Each control lead of a thyristor module plugs onto a contact that carries gate pulses of 0.2 A to a thin inner wire, soldered on near its foot; with four to a module, that makes 80,000 a year. The contact stands in a plastic block 5.5 mm high, in a through slot of 3 x 1 mm, and heights count from the block's top: a housing lowered over it later has a window 3.2 mm wide at 10 mm, and the slot of a standard 2.8 x 0.8 mm receptacle runs from 15 to 22.5 mm, with its detent at 20 mm. Fitters push the plug on and pull it off, the next contact stands 4.4 mm away, flat side to flat side, and earthed springs begin 6.75 mm to one side of the axis, from 6 mm up; the foot lies in silicone gel.

The tab is pierced and blanked from 0.8 mm brass strip and tinned for soldering and contact. At 0.2 A copper's conductivity is not needed, and brass is stronger under the plug.

The blade is 2.8 mm wide and ends 22 mm above the block, 0.5 mm short of the receptacle slot's end. Its rounded tip leads into window and receptacle, and a 1.2 mm hole 2 mm below the tip takes the detent.

At the foot, shoulders wider than the slot stand on the block and take the push of the plug. Against the pull, the root's end is staked under the block, spread to 4 mm where the slot is 3 mm.

The solder lug, with a 1.2 mm eye, points sideways in the plane of the sheet, so the gap to the next tab stays 3.6 mm. At 3.2 mm high it stays below the springs and the housing's window, which takes only the blade.

The model, in CadQuery:

```python
"""Control tab."""

import cadquery as cq

PLAY = 0.2
BASE_T = 7.5
BED_H = 1
CERAMIC_T = 1
CHIP_T = 2
POLE_H = 0.9
MOLY_T = 0.3
FLANGE_T = 2.5
BAR_T = 5
BAR_SKIM = 0.1
TAB_W, TAB_T, TAB_HOLE = 2.8, 0.8, 1.2  # DIN 46244
TAB_TOP = 42
TAB_SHANK, TAB_STAKE, TAB_LUG, TAB_LUG_H = 4, 1.2, 3.2, 3.2
BED_Z = BASE_T + BED_H
BAR_Z = BED_Z + CERAMIC_T
PAD_T = BAR_T - 2 * BAR_SKIM
CELL_Z = BAR_Z + PAD_T
FRAME_Z = CELL_Z + PLAY
POST_Z = CELL_Z + CHIP_T + MOLY_T
INSULATOR_Z = POST_Z + POLE_H + FLANGE_T
FRAME_H = INSULATOR_Z - FRAME_Z
TAB_HOLES = [(0, TAB_TOP - INSULATOR_Z - 2), (TAB_LUG_H / 2 - TAB_LUG, TAB_LUG_H / 2)]  # detent, solder eye


def tab_blank(staked=False):
    """y = 0 is the shoulder that stands on the frame."""
    centered = (True, False, False)
    blade = cq.Workplane("XY").box(TAB_W, TAB_TOP - INSULATOR_Z, TAB_T, centered=centered).edges("|Z").fillet(1)
    root_h = FRAME_H if staked else FRAME_H + TAB_STAKE
    root = cq.Workplane("XY", origin=(0, -root_h, 0)).box(TAB_W, root_h, TAB_T, centered=centered)
    shank = cq.Workplane("XY").box(TAB_SHANK, TAB_LUG_H, TAB_T, centered=centered)
    lug = (
        cq.Workplane("XY", origin=(-TAB_LUG, 0, 0))
        .box(TAB_LUG, TAB_LUG_H, TAB_T, centered=False)
        .edges("|Z")
        .fillet(0.5)
    )
    blank = shank.union(blade).union(root).union(lug)
    if staked:  # the root's end is spread under the frame's block
        stake_h = TAB_STAKE * TAB_W / TAB_SHANK
        blank = blank.union(
            cq.Workplane("XY", origin=(0, -FRAME_H - stake_h, 0)).box(TAB_SHANK, stake_h, TAB_T, centered=centered)
        )
    return blank


staked = True

result = (
    tab_blank(staked)
    .faces(">Z")
    .workplane(origin=(0, 0, 0))
    .pushPoints(TAB_HOLES)
    .hole(TAB_HOLE)
)
```
